A robot's wrist housing forks round the tip of the arm and swings on one shaft through both. With the arm's middle as datum, the tip has 38 mm bores from 32 to 62 mm on each side; the housing holds 35 × 62 × 18 mm tapered bearings whose inner faces lie at 114 mm on each side, with M35 × 1.5 lock nuts, 11.5 mm wide, behind them. On the left a 45 mm seal runs at 102 to 109 mm, and only 40 mm diameter clears the bearing's cage over the last 4 mm; on the right a loose 35 mm sleeve fills the space between tip and bearing. The right bearing bears up to 15 kN in a hard stop. The shaft must go in from one side and allow the bearings' preload to be set, 400 times a year.

The right bearing's centre stands 63 mm beyond the shaft's 38 mm seat, so 15 kN bends its 35 mm part with 0.95 kN m, or about 225 MPa. Mild steel would leave little in hand; tempered 42CrMo4 has about three times that. The shaft is turned and its seats are ground.

It slides in from the left until a 45 mm collar meets the tip. The right nut then clamps bearing, sleeve and tip against that collar, so the shaft cannot shift. The collar's outside is also the left seal's track. It steps down to 40 mm to clear the cage.

That step ends at 112 mm, 2 mm short of the left bearing. The left nut can therefore push its bearing inward and set the preload of both. The shaft is 293 mm long, threaded at both ends.

CAD program (FreeCAD, mm):

```python
"""Wrist shaft. z runs from the arm's middle to the left. Slides in from the left up to its collar; the right nut clamps cone, sleeve and tip against it."""

import FreeCAD as App
import Part
from FreeCAD import Vector

LEAD_IN = 0.6
BEARING_FIT = 0.01
SLIDING_FIT = 0.02


def turned(profile):
    """A profile of (radius, height) corners, revolved about the z axis."""
    points = [Vector(r, 0, z) for r, z in profile]
    section = Part.Face(Part.makePolygon(points + points[:1]))
    return section.revolve(Vector(0, 0, 0), Vector(0, 0, 1), 360)


def stepped(start, steps, edge=LEAD_IN):
    """The profile of a shaft from start through steps (diameter, end), with a chamfer on each outer corner."""
    profile, z = [(0, start)], start
    sizes = [0, *(d for d, _ in steps), 0]
    for k, (d, end) in enumerate(steps):
        profile += [(d / 2 - edge, z), (d / 2, z + edge)] if d > sizes[k] + 4 * edge else [(d / 2, z)]
        profile += [(d / 2, end - edge), (d / 2 - edge, end)] if d > sizes[k + 2] + 4 * edge else [(d / 2, end)]
        z = end
    return profile + [(0, z)]


WRIST_BEARING_BORE, WRIST_BEARING_WIDTH = 35, 18
WRIST_SEAL_BORE = 45
KM7_BORE, KM7_WIDTH = 35, 11.5
TIP_Y = 62
WRIST_SHAFT_D = 38
WRIST_SHOULDER = 114
PRELOAD_GAP = 2
WRIST_ABUTMENT = 40
CAGE_ROOM = 4
WRIST_NUT_Y = WRIST_SHOULDER + WRIST_BEARING_WIDTH
WRIST_SHAFT_END = WRIST_NUT_Y + KM7_WIDTH + 3

journal, end = WRIST_BEARING_BORE + BEARING_FIT, WRIST_SHAFT_END

result = turned(stepped(-end, [
    (KM7_BORE, 2 - WRIST_NUT_Y),
    (journal, 2 - TIP_Y),
    (WRIST_SHAFT_D - SLIDING_FIT, TIP_Y),
    (WRIST_SEAL_BORE, WRIST_SHOULDER - CAGE_ROOM),
    (WRIST_ABUTMENT, WRIST_SHOULDER - PRELOAD_GAP),
    (journal, WRIST_NUT_Y - 2),
    (KM7_BORE, end),
]))
Part.show(result)
```
